I need the last intermediate gear of a four-stage gearbox, 40,000 a year. It spins on a fixed steel pin, 2 mm across, at 530 rpm in grease.

The output shaft is parallel to the pin, 11.2 mm away. An acetal pinion of 18 teeth, shifted +0.3, turns loose on that shaft and drives this gear; its teeth run from height 1.6 to 5.3. The gear then drives the acetal output gear, which has 32 unshifted teeth between heights 5.4 and 7.7 and a tip radius of 8.5 mm. Everything is module 0.5 at 20 degrees. The reductions are 1.5 to 1 and 8 to 3.

On the same pin, below, another pinion with a tip radius of 2.8 mm ends at height 3.1. The case closes the space at 8.2. With the car's wheel held, this gear passes 0.03 N m.

A reduction of 8 to 3 onto 32 teeth asks for a 12-tooth pinion, and that is the delicate part. Unshifted it would be undercut, and its centre distance would be 11.0 mm instead of 11.2. Shifting it by half a module cures both.

The driven wheel has 27 teeth, shifted -0.3 to suit its partner. It lies from 3.2 to 5.1, 0.3 mm below the output gear, which overlaps it in plan. The pinion runs on to 8.05 and leaves 0.15 mm to the case.

The pinion's teeth carry 0.03/0.003 = 10 N over 2.3 mm, about 29 MPa at the root. Moulded PA6 takes that, and it runs well against the two acetal partners.

The bore is 2.12 mm, with 1.6 mm of material left under the pinion's teeth. The gate is sunk in a 0.5 mm dimple at a radius of 4.2 mm. That is outside the pinion below, so the stub touches nothing.

The part in build123d (millimetres):

```python
"""Third gear."""

from math import acos, cos, pi, radians, sin, tan
from build123d import *

ON_BASE = (Align.CENTER, Align.CENTER, Align.MIN)
CUT = Mode.SUBTRACT
SIDES = (1, -1)
CASE_HALF = 9.4
CASE_WALL = 1.2
CASE_ROOM = CASE_HALF - CASE_WALL
END_PLAY = 0.15
GEAR_PLAY = 0.12
MODULE, PRESSURE_ANGLE, BACKLASH = 0.5, 20, 0.1
THIRD_T = 27
THIRD_PINION_T = 12
PINION_SHIFT, THIRD_SHIFT = 0.3, 0.5
PIN_D = 2
THIRD_Z = 3.2
THIRD_W = 1.9
THIRD_GATE = 4.2
DIMPLE_D = 2.2
DIMPLE_DEPTH = 0.5


def level(z):
    return Plane.XY.offset(z)


def polar(radius, angle):
    return radius * cos(angle), radius * sin(angle)


def involute(angle):
    return tan(angle) - angle


def half_tooth(teeth, shift, radius):
    """Half the angle that a tooth takes up at that radius."""
    pitch, pressure = MODULE * teeth / 2, radians(PRESSURE_ANGLE)
    thickness = MODULE * (pi / 2 + 2 * shift * tan(pressure)) - BACKLASH / 2
    return thickness / 2 / pitch + involute(pressure) - involute(acos(min(pitch * cos(pressure) / radius, 1)))


def gear_sketch(teeth, shift=0.0, turn=0.0):
    """An involute spur gear with a tooth on +x, turned by so many pitches."""
    pitch = MODULE * teeth / 2
    root, tip = pitch - MODULE * (1.25 - shift), pitch + MODULE * (1 + shift - 0.12 * (shift > 0))
    foot = max(pitch * cos(radians(PRESSURE_ANGLE)), root)
    at = lambda radius, side: polar(radius, side * half_tooth(teeth, shift, max(radius, foot)))
    with BuildSketch() as tooth:
        with BuildLine():
            for side in SIDES:
                ThreePointArc(at(foot, side), at((foot + tip) / 2, side), at(tip, side))
            Line(at(tip, -1), at(tip, 1))
            Polyline(at(foot, 1), at(root - 0.2, 1), at(root - 0.2, -1), at(foot, -1))
        make_face()
    with BuildSketch() as gear:
        Circle(root)
        with PolarLocations(0, teeth, start_angle=turn * 360 / teeth):
            add(tooth.sketch)
    return gear.sketch


def gate_dimple():
    """Sinks the stub of a gate below the face on z = 0."""
    with BuildPart() as dimple:
        Cone(DIMPLE_D / 2, DIMPLE_D / 2 - 0.15, DIMPLE_DEPTH, align=ON_BASE)
    return dimple.part


with BuildPart() as gear:
    with BuildSketch(level(THIRD_Z)):
        add(gear_sketch(THIRD_T, -PINION_SHIFT))
    extrude(amount=THIRD_W)
    with BuildSketch(level(THIRD_Z + THIRD_W)):
        add(gear_sketch(THIRD_PINION_T, THIRD_SHIFT, 0.5))
    extrude(amount=CASE_ROOM - END_PLAY - THIRD_Z - THIRD_W)
    Hole((PIN_D + GEAR_PLAY) / 2)
    with Locations((THIRD_GATE, 0, THIRD_Z)):
        add(gate_dimple(), mode=CUT)

result = gear.part
```
